Rolls with a robot's forearm axis and carries the joint that tilts the tool.

- Datum: where the roll axis (x forward) meets the tilt axis (y left).
- Roll reducer: output face at x = −226, 100 mm spigot bore, fourteen M10 screws on a 122 mm circle from behind, 8 mm dowel, 9 mm grease passage at y = −66, z = 0.
- Tilt reducer: seats at y = 100, pilot 180 mm and 44 mm long, twelve M8 screws on a 202 mm circle.
- Right side: supports the tilting housing's bearing, 65 × 85 × 10 mm, at y = −84 to −74, and a shrunk-on ring, 66 mm inside and 70 mm outside, at y = −73.5 to −61.5, on which the housing's seal runs.
- Drive pinion on the roll axis: bearings 80 mm outside at x = −227 to −211 and 72 mm at −116 to −107.
- Cross shaft on the tilt axis: bearings 42 mm outside, y = −80 to −44.5.
- The housing swings ±120°, and clears a radius of 56 mm up to y = 7 and 116 mm beyond y = 49.
- Load: 2,060 N at x = 548. Grease inside.
- 400 a year.

Two crossed barrels follow from the axes: a neck along the roll axis for the pinion, and a stepped drum along the tilt axis. The drum is 222 mm across at the reducer, which leaves a 21 mm ring round its pilot for the M8 threads. It shrinks to 100 mm where the housing swings close by.

The neck is about 94 mm outside and 74 mm inside at x = −105. The load bends it with 2,060 × 0.653 = 1,345 N·m, or 27 MPa. A thick rib on the left side ties it to the drum.

Both pinion bearings are bored from the rear, so they share one line. The front one is 72 mm outside, and the raw bore on its way is 74 mm, which leaves only 1 mm all round, while a sand core can be off by as much. A cut to 75 mm from x = −211 to −122, in the same set-up, therefore clears its way; it still leaves the rear bearing a 2.5 mm shoulder. On the right, a 65 mm journal carries the housing's bearing outside and the cross shaft's bearings inside, which saves length.

Ductile iron, sand-cast from a split pattern over one core, makes the hollow cross in one piece. It is then milled from three sides, and drilled from above and below for grease plugs and gauge pins. The grease passage through the flange takes its plug in front, but is drilled and tapped right through from behind, as the right-hand journal stands in the way of a drill from the front.

CAD program (CadQuery, mm):

```python
"""Wrist body."""

import math
import cadquery as cq

STOCK = 3  # machining stock on castings
DRAFT = 1.5
LEAD = 1  # lead-in on bores
EDGE = 0.5  # chamfer on turned ends
FLOAT = 0.015  # play of its other ring, and of keyed hubs that slide on: g6 or G6
SHRINK = 0.03  # interference of the two wheels on the tubes and of the seal ring, which go on bare at 170 C
PILOT_PLAY = 0.12  # play of the large spigots
MASTER_PIN, MASTER_DEPTH = 6, 8  # J4, the roll joint, and J5, the tilt joint, stand at zero when a gauge's two pins enter a reamed hole on each side of the joint
PLUG = 10
MITRE_SEAT = 44.5
PINION_BEARING = -227
CROSS_BEARING = -80
WRIST_FLANGE = (180, -226)
SPIGOT_END = WRIST_FLANGE[1] - 8
FLANGE_FRONT, WRIST_PORT, NECK_PAD, NECK_PAD_FACE = -204, (-66, 0), (-95, 0), -56
NECK_SEAT = (-120, -105)
NECK = [(60, -195, 10), (55, -184, 20), (47, -110, 200), (46, -20)]  # r, x
J5_SEAT = 100
TRUNNION_END, TILT_SHOULDER, SEAL_RING_SEAT = -91, -73.5, -61.5
WRIST_BARREL = [(39, SEAL_RING_SEAT), (50, -56, 8), (50, 12, 6), (68, 19, 8), (68, 42, 6), (111, 54, 14), (111, J5_SEAT)]  # r, y


def contour(plane, points):
    """A closed wire through corners (u, v), or (u, v, radius) where it is rounded."""
    places = [cq.Vector(p[0], p[1]) for p in points]
    wire = cq.Workplane(plane).moveTo(*points[0][:2])
    for k in range(1, len(points)):
        here = places[k]
        if len(points[k]) == 2:
            wire = wire.lineTo(here.x, here.y)
            continue
        r = points[k][2]
        back = (places[k - 1] - here).normalized()
        on = (places[(k + 1) % len(places)] - here).normalized()
        half = back.getAngle(on) / 2
        start = here + back * (r / math.tan(half))
        middle = here + (back + on).normalized() * (r * (1 / math.sin(half) - 1))
        end = here + on * (r / math.tan(half))
        wire = wire.lineTo(start.x, start.y).threePointArc((middle.x, middle.y), (end.x, end.y))
    return wire.close()


def turned(axis, profile):
    """Revolves a profile of (r, level) or (r, level, radius) about an axis."""
    return contour({"X": "YX", "Y": "XY"}[axis], profile).revolve(360, (0, 0), (0, 1))


# the flange with its spigot, and the neck
d, back = WRIST_FLANGE
spigot = (100 - PILOT_PLAY) / 2
neck = turned("X", [
    (0, SPIGOT_END), (spigot - EDGE, SPIGOT_END), (spigot, SPIGOT_END + EDGE), (spigot, back),
    (d / 2, back), (d / 2, FLANGE_FRONT, 3), *NECK, (0, -20),
])

# the barrel, and the trunnion with its circlip groove and the seat of the seal ring
trunnion = (65 - FLOAT) / 2
seal_ring = (66 + SHRINK) / 2
barrel = turned("Y", [
    (0, TRUNNION_END), (trunnion - EDGE, TRUNNION_END), (trunnion, TRUNNION_END + EDGE),
    (trunnion, -87.15), (31, -87.15), (31, -84.5), (trunnion, -84.5),
    (trunnion, TILT_SHOULDER), (seal_ring, TILT_SHOULDER), (seal_ring, SEAL_RING_SEAT),
    *WRIST_BARREL, (0, J5_SEAT),
])

# the rib from the neck to the barrel
rib = (
    contour("XY", [(-60, 30), (-60, 72), (-112, 72, 30), (-178, 46), (-178, 30)])
    .extrude(26, taper=DRAFT)
    .faces(">Z").edges().fillet(8)
)

# for the user's cable clamp
pad = (
    cq.Workplane("XZ", origin=(NECK_PAD[0], -40, 0))
    .placeSketch(cq.Sketch().rect(28, 42).vertices().fillet(12))
    .extrude(18, taper=5)
    .faces("<Y").edges().fillet(3)
    .cut(cq.Workplane("XZ", origin=(NECK_PAD[0], NECK_PAD_FACE, 0)).circle(23).extrude(4))
)

port_boss = (
    cq.Workplane("YZ", origin=(FLANGE_FRONT - 4, *WRIST_PORT))
    .circle(11).extrude(15)
    .faces(">X").edges().fillet(3)
)

# the cast room
pilot, seat, relief = 180 / 2 - STOCK, 72 / 2 - STOCK, 80 / 2 - STOCK
neck_room = turned("X", [
    (0, -300), (relief, -290), (relief, NECK_SEAT[0] - 2), (seat, NECK_SEAT[0] + 1),
    (seat, NECK_SEAT[1] - 2), (relief, NECK_SEAT[1] - 1), (relief, -20), (0, -20),
])
barrel_room = turned("Y", [
    (0, -41), (38, -41, 5), (38, 19), (60, 23, 4), (60, 53), (pilot, 53), (pilot, 170), (0, 190),
])

wrist = (
    neck.union(barrel)
    .union(rib).union(rib.mirror("XY"))
    .union(pad).union(port_boss)
    .cut(neck_room).cut(barrel_room)
)

# the seats of the neck's two bearings, with the circlip groove
rear, front = (80 + FLOAT) / 2, (72 + FLOAT) / 2
neck_bore = turned("X", [
    (0, SPIGOT_END), (rear + LEAD, SPIGOT_END), (rear, SPIGOT_END + LEAD),
    (rear, PINION_BEARING - 2.65), (83.5 / 2, PINION_BEARING - 2.65), (83.5 / 2, PINION_BEARING), (rear, PINION_BEARING),
    (rear, PINION_BEARING + 16),
    (75 / 2, PINION_BEARING + 16), (75 / 2, NECK_SEAT[0] - 2),  # clears the raw bore, so that the front bearing passes to its seat
    (front, NECK_SEAT[0] - 2), (front, NECK_SEAT[1]), (0, NECK_SEAT[1]),
])

# the pilot bore that takes the J5 reducer's case
pilot_bore = turned("Y", [(0, 54), (90, 54), (90, J5_SEAT - LEAD), (90 + LEAD, J5_SEAT), (0, J5_SEAT)])

# the seat of a cross shaft's two bearings, with its shoulder and circlip groove
cross = (42 + FLOAT) / 2
cross_bore = turned("Y", [
    (0, TRUNNION_END), (cross + EDGE, TRUNNION_END), (cross, TRUNNION_END + EDGE),
    (cross, CROSS_BEARING - 1.85), (44.5 / 2, CROSS_BEARING - 1.85), (44.5 / 2, CROSS_BEARING), (cross, CROSS_BEARING),
    (cross, -MITRE_SEAT), (18, -MITRE_SEAT), (18, -36), (0, -36),
])

wrist = wrist.cut(neck_bore).cut(pilot_bore).cut(cross_bore)

# the threads and the dowel slot in the flange, and the threads for the J5 case
wrist_screws = cq.Workplane("YZ", origin=(back, 0, 0)).polarArray(122 / 2, 180 / 14, 360, 14).circle(10 / 2).extrude(19)
dowel_slot = cq.Workplane("YZ", origin=(back, 122 / 2, 0)).slot2D(10, 8).extrude(11)
case_screws = cq.Workplane("XZ", origin=(0, J5_SEAT, 0)).polarArray(202 / 2, 15, 360, 12).circle(8 / 2).extrude(15.5)
wrist = wrist.cut(wrist_screws).cut(dowel_slot).cut(case_screws)

# the ports for plugs: one on each side of the barrel, and one through the flange
barrel_ports = cq.Workplane("XY", origin=(8, -8, 0)).circle(PLUG / 2).extrude(52, both=True)
port_thread = cq.Workplane("YZ", origin=(-207, *WRIST_PORT)).circle(PLUG / 2).extrude(17)
port_drill = cq.Workplane("YZ", origin=(back - 1, *WRIST_PORT)).circle((PLUG - 1) / 2).extrude(34)
wrist = wrist.cut(barrel_ports).cut(port_thread).cut(port_drill)

# the threads in the neck pad, and the master holes
clamp_screws = (
    cq.Workplane("XZ", origin=(NECK_PAD[0], NECK_PAD_FACE, 0))
    .pushPoints([(0, 8), (0, -8)]).circle(5 / 2).extrude(-10)
)
wrist = wrist.cut(clamp_screws)
for x, y, rim in ((-214, 0, d / 2), (0, 85, 111)):
    wrist = wrist.cut(
        cq.Workplane("XY", origin=(x, y, rim - MASTER_DEPTH)).circle(MASTER_PIN / 2).extrude(MASTER_DEPTH + 1)
    )

result = wrist
```
